On the engine leg of a generator set, a folded steel shelf 150 mm long and 5 mm thick carries the 1.1 kg battery switch, and it needs a stiffener under one end, flush with that end. Measured from the inner corner of the fold, which has a 5 mm inside radius, the upright flange runs 56 mm down and the shelf runs 83 mm out; the nearest bolt head under the shelf is centred 41 mm from the end. The engine shakes the shelf all the time, a fitter may lean on its edge with 300 N, and we build 50 sets a year.

Strength is not the problem here. Without help the shelf sees 300 N × 83 mm = 25 N m on 150 × 5 mm of sheet, about 40 MPa. What the gusset adds is stiffness: it ties the two flanges together so that the fold cannot work open and shut with the engine.

It is a near-triangular plate of S235, 5 mm thick like the shelf, laser-cut and welded in. It runs 79 mm along the shelf and 54 mm down the flange, and so stops 4 mm and 2 mm short of their edges, where the weld can end on metal. The inner corner is rounded to 6 mm to clear the 5 mm fold. Both tips are cut off 5 mm wide, because a sharp point would burn away in welding.

At 5 mm thick it stays well clear of the bolt head.

The model, in OpenSCAD:

```openscad
// Shelf gusset, drawn where it stands on the engine leg: x from the leg's middle,
// y from its face against the engine (the shelf runs out toward -y), z up from the underside of its foot.
// The inner corner of the fold is at y = -17, z = 317, and the shelf's end at x = -66.

$fn = 96;

LEG_T = 12;
SHELF_Z = 322;
SHELF_T = 5;
CORNER_R = 6;

back = -LEG_T - SHELF_T;
top = SHELF_Z - SHELF_T;

// Points of an arc about a centre, from one angle to another.
function arc(centre, r, from, to) =
    let (steps = ceil($fn * abs(to - from) / 360))
    [for (i = [0 : steps])
        let (a = from + (to - from) * i / steps)
        centre + r * [cos(a), sin(a)]];

translate([-66, 0, 0])
    rotate([90, 0, 90])
        linear_extrude(height = SHELF_T)
            polygon(concat(
                [[back, 263]],
                arc([back - CORNER_R, top - CORNER_R], CORNER_R, 0, 90),
                [[-96, top], [-96, top - 5], [back - 5, 263]]
            ));
```
